- Carries the transformer's ratings and serial number, readable for 25 years outdoors: sun, rain, -25 to 40 °C.
- Lies flat on a painted steel carrier, 150 x 115 and 2 thick, with 3 mm corner radii.
- Held by four aluminium rivets, 3 mm in diameter, for a total grip of 3 mm. The carrier's 3.1 holes stand on 136 x 101, centred on it.
- It must not overhang the carrier, where straps and sleeves could catch it.
- The text is marked on later, unit by unit. It needs a clear field of at least 115 x 85 between the rivet heads.
- No load beyond handling.
- 1,000 a year.

The plate has to outlast the paint around it, so I take aluminium 5052, which doesn't rust, and anodise it black. A mark cut through the black film shows bright.

The rivets grip 3 mm and the carrier uses 2, which leaves 1 mm for the plate. At 146 x 111 it stays 2 mm inside the carrier all round, so a slightly crooked fit still doesn't overhang. The four 3.1 holes repeat the carrier's 136 x 101 pattern and sit 5 mm from the edges. Between the rivet heads about 130 x 95 stays free for text. The corners have a 3 mm radius, like the carrier's.

Laser cutting makes outline and holes in one pass, with no tool to pay for.

The part in FreeCAD (millimetres):

```python
"""Rating plate."""

import FreeCAD as App
import Part
from FreeCAD import Vector

CORNER_R = 3
CARRIER_W = 150
CARRIER_H = 115
RATING_T = 1
RATING_MARGIN = 2
RIVET_HOLE = 3.1
RIVET_PITCH = (136, 101)
width = CARRIER_W - 2 * RATING_MARGIN
height = CARRIER_H - 2 * RATING_MARGIN
thickness = RATING_T

plate = Part.makeBox(width, height, thickness, Vector(-width / 2, -height / 2, 0))
corners = [e for e in plate.Edges if abs(e.BoundBox.ZLength - thickness) < 0.01]
plate = plate.makeFillet(CORNER_R, corners)

holes = [
    Part.makeCylinder(
        RIVET_HOLE / 2,
        thickness + 2,
        Vector(x * RIVET_PITCH[0] / 2, y * RIVET_PITCH[1] / 2, -1),
    )
    for x in (-1, 1)
    for y in (-1, 1)
]
result = plate.cut(holes)
Part.show(result)
```
